A 16.5 kg drone, payload included, stands on two skids. Design the leg piece that joins both skids and passes under the belly; one serves the front and one the rear.

Take the floor below the body's centre as datum, x across and y along. The leg enters upright sockets at x ±420, y 153, from 20.5 to 39.5 mm above the floor. It is held under the belly at x ±62.5, y 108, with its axis at height 336. The clamp seats there are 19 mm in bore and need 2 mm of rubber round the leg. Sockets and rubber will be made to your section.

A camera 240 mm across hangs in the middle, from height 301 downward. The aircraft may drop 80 mm, level, onto smooth ground. The legs must spring back and keep the landing below about six times the weight. Used outdoors; 400 a year.

This leg is a spring first, so I want a long bending length and a high yield: one aluminium 7075-T6 tube, 15 x 1.5 mm, bent and anodised. 15 mm is the most that the clamp seats allow.

Each side rises from its socket into a quarter bow of 276 mm radius, well clear of the camera. Slight 8° bends of 160 mm radius bring the feet from y 108 out to 153, and leave a straight middle for both clamps.

A quarter of the weight, 40.5 N, acts 357 mm outside the clamp and makes the leg sag about 9 mm. An 80 mm drop then gives 1 + √(1 + 160/9) = 5.3 times the weight. The stress at the clamp is 5.3 x 40.5 x 357 / 196 = about 390 MPa, against a yield of about 500. Both figures hold for feet that slide freely. Feet that grip the ground stiffen the arch and use up the margin on the landing, not the one on yield. At a friction of 0.3 the leg sags only 5.7 mm, and the drop gives 1 + √(1 + 160/5.7) = 6.4 times the weight, which is over the limit. Held fast, it sags 1.5 mm and the drop gives about 11 times, though the stress at the clamp falls to about 300 MPa. Smooth ground can well have a friction of 0.3, so the leg as drawn misses the limit on the landing.

The tube must become 13 x 2 mm, with 3 mm of rubber in the clamp seats. At a friction of 0.3 it sags 7.8 mm, and the drop gives 1 + √(1 + 160/7.8) = 5.6 times the weight. With feet that slide freely it sags 12.4 mm and the drop gives 4.7 times, so the stress at the clamp is 4.7 x 40.5 x 357 / 166 = about 410 MPa, still below yield. Feet held fast would still give about 10 times, so land only where they can slide.

CAD program (FreeCAD, mm):

```python
"""Leg arch. A left and a right leg in one tube. It rocks in two rubber bushes, which keep its bending out of the body."""

import math
import FreeCAD as App
import Part
from FreeCAD import Vector

AXIS_Z = 454
SIDE_R = 105
BELLY_T = 0.6
BELLY_Z = -SIDE_R - BELLY_T
LEG_ANGLES = (60, 120, 240, 300)
SKID_X = 420
SKID_Z = 9.5
LEG_Y, LEG_R, LEG_SPLAY = 153, 276, 8
LEG_D, LEG_WALL = 15, 1.5
ARCH_R = 160  # the bends between the legs and the straight middle of their arch
TEE_FLOOR = 11
CLAMP_R = 125
SADDLE_H = 12
LEG_Z = AXIS_Z + BELLY_Z - SADDLE_H


def sin(angle):
    return math.sin(math.radians(angle))


def cos(angle):
    return math.cos(math.radians(angle))


def tan(angle):
    return math.tan(math.radians(angle))


LEG = App.Placement(Vector(SKID_X, LEG_Y, 0), App.Rotation(Vector(0, 0, 1), 180 + LEG_SPLAY))  # x points inward
CLAMP_Y = CLAMP_R * sin(LEG_ANGLES[0])
ARCH_REACH, ARCH_SETBACK = (LEG_Y - CLAMP_Y) / sin(LEG_SPLAY), ARCH_R * tan(LEG_SPLAY / 2)  # from a foot to the corner of the bend, and from there to the bend's ends
ARCH_MIDDLE = SKID_X - ARCH_REACH * cos(LEG_SPLAY) - ARCH_SETBACK


def along(x, z):
    return LEG.multVec(Vector(x, 0, z))


def opposite(point):
    return Vector(-point.x, point.y, point.z)


foot, knee, hip, bend = along(0, SKID_Z + TEE_FLOOR), along(0, LEG_Z - LEG_R), along(LEG_R, LEG_Z), along(ARCH_REACH - ARCH_SETBACK, LEG_Z)
middle = Vector(ARCH_MIDDLE, CLAMP_Y, LEG_Z)

# points halfway round the bends
knee_arc = along(LEG_R * (1 - cos(45)), LEG_Z - LEG_R * (1 - sin(45)))
bend_arc = middle + Vector(ARCH_R * sin(LEG_SPLAY / 2), ARCH_R * (1 - cos(LEG_SPLAY / 2)), 0)

curves = [
    Part.LineSegment(foot, knee),
    Part.Arc(knee, knee_arc, hip),
    Part.LineSegment(hip, bend),
    Part.Arc(bend, bend_arc, middle),
    Part.LineSegment(middle, opposite(middle)),
    Part.Arc(opposite(middle), opposite(bend_arc), opposite(bend)),
    Part.LineSegment(opposite(bend), opposite(hip)),
    Part.Arc(opposite(hip), opposite(knee_arc), opposite(knee)),
    Part.LineSegment(opposite(knee), opposite(foot)),
]
path = Part.Wire([curve.toShape() for curve in curves])


def rod(radius):
    return path.makePipeShell([Part.Wire(Part.makeCircle(radius, foot))], True, False)


arch = rod(LEG_D / 2).cut(rod(LEG_D / 2 - LEG_WALL))

result = arch
Part.show(result)
```
